A cylinder in an excavator grab pushes on an end plate, and a pair of these pulls the jaw's levers along with it: up to 65 kN on each side, and up to 86 kN when something forces the jaws open against the oil locked in the cylinder, whose valve yields at 460 bar. Seen from the 34.75 mm lever pin, the 70 mm high, 31.75 mm thick end plate begins 200 mm away. Sideways, a 108 mm tube lies along the middle between the pair, and the moving lever begins 70 mm from that middle. Two ribs, welded to the outside of each from 64 mm on, take the bending; the pair makes 120 pieces a year.

Between the tube's surface at 54 mm and the lever at 70 mm there are 16 mm to live in. A 12.7 mm plate uses most of them: it stands 1.6 mm clear of the tube and 1.75 mm clear of the lever.

S355 is strong enough for the pull and welds readily. Round the pin the plate has a 41 mm radius. If it took the whole pull alone, the section beside the hole would see 86,000 / ((82 − 35) × 12.7) = 144 MPa.

From 64 mm on it is a straight bar, 70 mm high like the end plate, with 86,000 / (70 × 12.7) = 97 MPa from the pull alone. It runs 2 mm past the end plate's far face, which gives the weld a corner to lie in. The piece is flat and the same on both faces, so one laser-cut part serves both sides. Its pin hole is cut small and bored to 35 mm before welding: a laser's cut through 12.7 mm is too rough and tapered for a pin with 0.25 mm of play.

The part in CadQuery (millimetres):

```python
"""Rear web."""

from math import asin, atan2, cos, hypot, sin
import cadquery as cq

T13 = 12.7
T32 = 31.75
YOKE_PIN_D = 35
REAR_REACH = 200
YOKE_EYE_R, YOKE_H, YOKE_OVERHANG = 41, 70, T32 + 2
RIB_START = 64

reach = REAR_REACH

end, half = reach + YOKE_OVERHANG, YOKE_H / 2

# where the flanks run tangent into the eye
heading = atan2(-half, RIB_START) + asin(YOKE_EYE_R / hypot(RIB_START, half))
tx, ty = YOKE_EYE_R * sin(heading), YOKE_EYE_R * cos(heading)

result = (
    cq.Workplane("XY")
    .moveTo(tx, -ty)
    .lineTo(RIB_START, -half)
    .lineTo(end, -half)
    .lineTo(end, half)
    .lineTo(RIB_START, half)
    .lineTo(tx, ty)
    .threePointArc((-YOKE_EYE_R, 0), (tx, -ty))
    .close()
    .extrude(T13)
    .faces(">Z")
    .workplane(origin=(0, 0, 0))
    .hole(YOKE_PIN_D)
)
```
